The last joint of a robot's wrist is turned by a right-angle gear pair. Please design the large wheel; we need 1,500 a year.

Its pinion has 12 straight teeth of module 1.5, shift +0.3, tooth height above the pitch cone 0.8 module, face 8 mm. The ratio is 53:12. The wheel sits on a 17.01 mm shaft with a 5 × 12 key. Take zero where the pinion's axis crosses the shaft, and count away from the wrist's centre. A shim against a ball bearing's inner ring ends at −1 and the next shim starts at 17. The wheel turns in a fixed 81 mm bore that runs from 2.5 to 17.5, closed by a cover.

Peak torque is 16 N m, reversing, at 77 rpm in oil. The wheel is drawn onto the shaft during assembly. Tooth flanks cannot be ground.

The ratio and module fix 53 teeth and a tip diameter of 79.8 mm, which leaves about 0.6 mm all round in the 81 mm bore. The back of the rim ends at 15.5, 2 mm short of the cover.

At the middle of the 8 mm face, 16 N m is about 450 N on the teeth. I use 16MnCr5, case-hardened, with the flanks lapped because they cannot be ground. The blank is turned. The teeth and a shallow ring groove inside them are milled.

The hub is 30 mm across. Its ends step down to 21 mm collars that bear on the shims, so the wheel's place is set by picking a shim. The bore is ground for a 0.03 mm press fit. The key backs it and would carry 16 N m / 8.5 mm = 1.9 kN alone. Above the keyway the 30 mm hub keeps 4.3 mm; the collars are slotted through.

The part in CadQuery (millimetres):

```python
"""Crown wheel 6."""

import math
import cadquery as cq

PRESS = 0.03
K5 = 0.01
BEVEL_PLAY = 0.04
module, teeth, mate, width, shift = 1.5, 53, 12, 8, -0.3
BEVEL_ADDENDUM, BEVEL_DEDENDUM = 0.8, 1.0  # stub teeth
CROWN_BACK, CROWN_DISH, CROWN_GROOVE = 15.5, 10, 12  # the floor and the width of the groove inside the teeth
key_width, shaft, key_at = 5, 17, 41
hub, collar, bore = 21 / 2, 30 / 2, (17 + K5 - PRESS) / 2
start, end = -1, 17
edge = 0.3

# Pitch angle, cone distance and the equivalent spur gear on the back cone
angle = math.atan2(teeth, mate)
distance = module * math.hypot(teeth, mate) / 2
spur_teeth = teeth / math.cos(angle)
pitch = module * spur_teeth / 2

# Toe tip and heel tip of the blank, as radius and height from the apex
tip = module * (shift + BEVEL_ADDENDUM)
crest = distance * math.sin(angle) + tip * math.cos(angle)
high = distance * math.cos(angle) - tip * math.sin(angle)
toe, front = (v * (1 - width / distance) for v in (crest, high))


def gap_side(radius):
    """The point at that radius on the involute side of a tooth gap that lies on +x."""
    pressure = math.radians(20)
    roll = math.acos(min(1, pitch * math.cos(pressure) / radius))
    half_tooth = (
        (math.pi / 2 + 2 * shift * math.tan(pressure) - BEVEL_PLAY / 2) / spur_teeth
        + math.tan(pressure) - pressure - math.tan(roll) + roll
    )
    a = math.pi / spur_teeth - half_tooth
    return radius * math.cos(a), radius * math.sin(a)


def tooth_gap(s):
    """The outline of a tooth gap on the back cone, scaled by s about the apex."""
    root = pitch + module * (shift - BEVEL_DEDENDUM)
    top = pitch + module * (shift + BEVEL_ADDENDUM + 0.1 + 0.05)
    low, middle, outer = [
        (s * x, s * y) for x, y in (gap_side(root + (top - root) * t) for t in (0, 0.5, 1))
    ]
    plane = cq.Plane(
        origin=(0, 0, s * distance / math.cos(angle)),
        xDir=(math.cos(angle), 0, -math.sin(angle)),
        normal=(math.sin(angle), 0, math.cos(angle)),
    )
    return (
        cq.Workplane(plane)
        .moveTo(*low)
        .threePointArc(middle, outer)
        .threePointArc((s * top, 0), (outer[0], -outer[1]))
        .threePointArc((middle[0], -middle[1]), (low[0], -low[1]))
        .close()
        .val()
    )


# The turned blank, with a lead-in on each square outer corner
lead = 1 - edge / math.hypot(crest, high)
wheel = (
    cq.Workplane("XZ")
    .polyline([
        (bore + edge, start),
        (hub - edge, start),
        (hub, start + edge),
        (hub, 0),
        (collar - edge, 0),
        (collar, edge),
        (collar, front),
        (toe, front),
        (crest * lead, high * lead),
        (crest, high + edge),
        (crest, CROWN_BACK - edge),
        (crest - edge, CROWN_BACK),
        (hub, CROWN_BACK),
        (hub, end - edge),
        (hub - edge, end),
        (bore + edge, end),
        (bore, end - edge),
        (bore, start + edge),
    ])
    .close()
    .revolve(360, (0, 0, 0), (0, 1, 0))
)

groove = (
    cq.Workplane("XY", origin=(0, 0, CROWN_DISH - 8))
    .circle(toe)
    .circle(toe - CROWN_GROOVE)
    .extrude(8)
)
wheel = wheel.cut(groove)

gap = cq.Solid.makeLoft(
    [tooth_gap(1 - (width + 2) / distance), tooth_gap(1 + 3 / distance)], True
)
gaps = (
    cq.Workplane("XY")
    .polarArray(0, 180 / teeth, 360, teeth)
    .eachpoint(lambda loc: gap.moved(loc))
)
wheel = wheel.cut(gaps)

# DIN 6885 A: the key's height, and how deep it lies in the shaft
height, depth = key_width, 0.6 * key_width
keyway_top = shaft / 2 + height - depth + 0.2
keyway = (
    cq.Workplane("XY")
    .box(keyway_top, key_width, 120, centered=(False, True, True))
    .translate((0, 0, key_at))
)

result = wheel.cut(keyway)
```
